Recovered powder falls through a neck onto a round vibrating screen, and this cover joins the two and keeps the dust in. Taking the screen's axis and the rim's underside as datum, the rim bears on a gasket between radii of 284 and 305 mm. Six M6 knob studs pass it on a radius of 294 mm, at 25°, 90°, 155°, 205°, 270° and 335°. The knobs are 46 mm across, with their undersides 21 mm or more above the datum. At the top it carries an upright neck tube, 104 mm outside and 2 mm thick. It has to pass a 660 mm opening, is lifted off by hand, and is wiped clean between colours. Yearly quantity: 200. No seam should hold powder.

A round cover without seams suits spinning: one former and a disc of 1.5 mm stainless 304 give the whole shape, at a tooling cost that 200 a year can carry.

The rim is flat from 282 to 305 mm radius, which covers the gasket, so the cover is 610 mm across and passes the 660 mm opening. From there the wall rises at 34° to a flat top 150 mm higher. Below its opening the inside overhangs everywhere, so powder can't rest there. Under the inner edge of the knobs the cone is only about 8 mm high, and they turn freely.

The top is flat out to a radius of 57 mm, which seats the 104 mm neck with room for a weld outside. Its opening is 100 mm, the neck's bore, so the two lie flush. An opening of 80 mm would leave a 10 mm ledge inside the neck, and powder would settle there, right on the neck's seam. A weld on the outside alone could still leave a gap at the bore, so the neck is TIG welded from outside and inside, right through its 2 mm wall. The torch reaches the inner seam through the cover's open underside, and the seam is ground flush there, so that neither ledge nor gap is left inside. Bends have a 3 mm inside radius, easy to wipe. Six 9 mm holes are drilled in the rim after spinning, and the cover is polished after welding.

The part in FreeCAD (millimetres):

```python
"""Sieve cone."""

import math
import FreeCAD as App
import Part
from FreeCAD import Vector

CLEAR = {3: 3.4, 4: 4.5, 5: 5.5, 6: 6.6, 8: 9, 10: 11, 12: 13.5, 16: 17.5}
SIEVE_T = 1.5
SIEVE_R = 280
SIEVE_RIM = 305
KNOB_PCD = 588
KNOB_ANGLES = (25, 155, 205, 335, 90, 270)
SPIN_R = 3
CONE_H = 150
NECK_D = 104


def outline(points, radii):
    """A polygon, each corner rounded by its own radius (0 keeps it sharp)."""
    corners, arcs = [], []
    for i, (p, r) in enumerate(zip(points, radii)):
        if not r:
            corners.append((p, p))
            continue
        u = (points[i - 1] - p).normalize()
        v = (points[(i + 1) % len(points)] - p).normalize()
        half = u.getAngle(v) / 2
        start = p + u * (r / math.tan(half))
        end = p + v * (r / math.tan(half))
        middle = p + (u + v).normalize() * (r / math.sin(half) - r)
        corners.append((start, end))
        arcs.append((i, Part.Arc(start, middle, end).toShape()))
    arcs = dict(arcs)
    edges = []
    for i, (start, end) in enumerate(corners):
        if i in arcs:
            edges.append(arcs[i])
        edges.append(Part.LineSegment(end, corners[(i + 1) % len(corners)][0]).toShape())
    return Part.Face(Part.Wire(edges))


def bent(path, t, r):
    """The section of a bent sheet: one face follows the (radius, z) path, the metal lies to its left, inside radius r."""
    points = [Vector(x, 0, z) for x, z in path]
    ways = [(b - a).normalize() for a, b in zip(points, points[1:])]
    lefts = [Vector(-w.z, 0, w.x) for w in [ways[0], *ways, ways[-1]]]
    other = [p + (m + n) * (t / (1 + m.dot(n))) for p, m, n in zip(points, lefts, lefts[1:])]
    turns = [a.x * b.z - a.z * b.x for a, b in zip(ways, ways[1:])]
    path_radii = [0, *[r + t if turn > 0 else r for turn in turns], 0]
    other_radii = [0, *[r if turn > 0 else r + t for turn in turns], 0]
    return outline(points + other[::-1], path_radii + other_radii[::-1])


def drill(shape, points, d, start, end):
    """Drills holes along Z, from start to end."""
    return shape.cut([Part.makeCylinder(d / 2, end - start, Vector(x, y, start)) for x, y in points])


def spin(profile):
    """Revolves a profile about z."""
    return profile.revolve(Vector(0, 0, 0), Vector(0, 0, 1), 360)


CONE_PATH = [(NECK_D / 2 - 2, CONE_H), (NECK_D / 2 + 6, CONE_H), (SIEVE_R, 0), (SIEVE_RIM, 0)]  # it opens flush with the neck's bore, and is welded to the neck on both sides
KNOBS = [(KNOB_PCD / 2 * math.cos(math.radians(a)), KNOB_PCD / 2 * math.sin(math.radians(a))) for a in KNOB_ANGLES]

cone = spin(bent(CONE_PATH, SIEVE_T, SPIN_R))
cone = drill(cone, KNOBS, CLEAR[8], 0, SIEVE_T)

result = cone
Part.show(result)
```
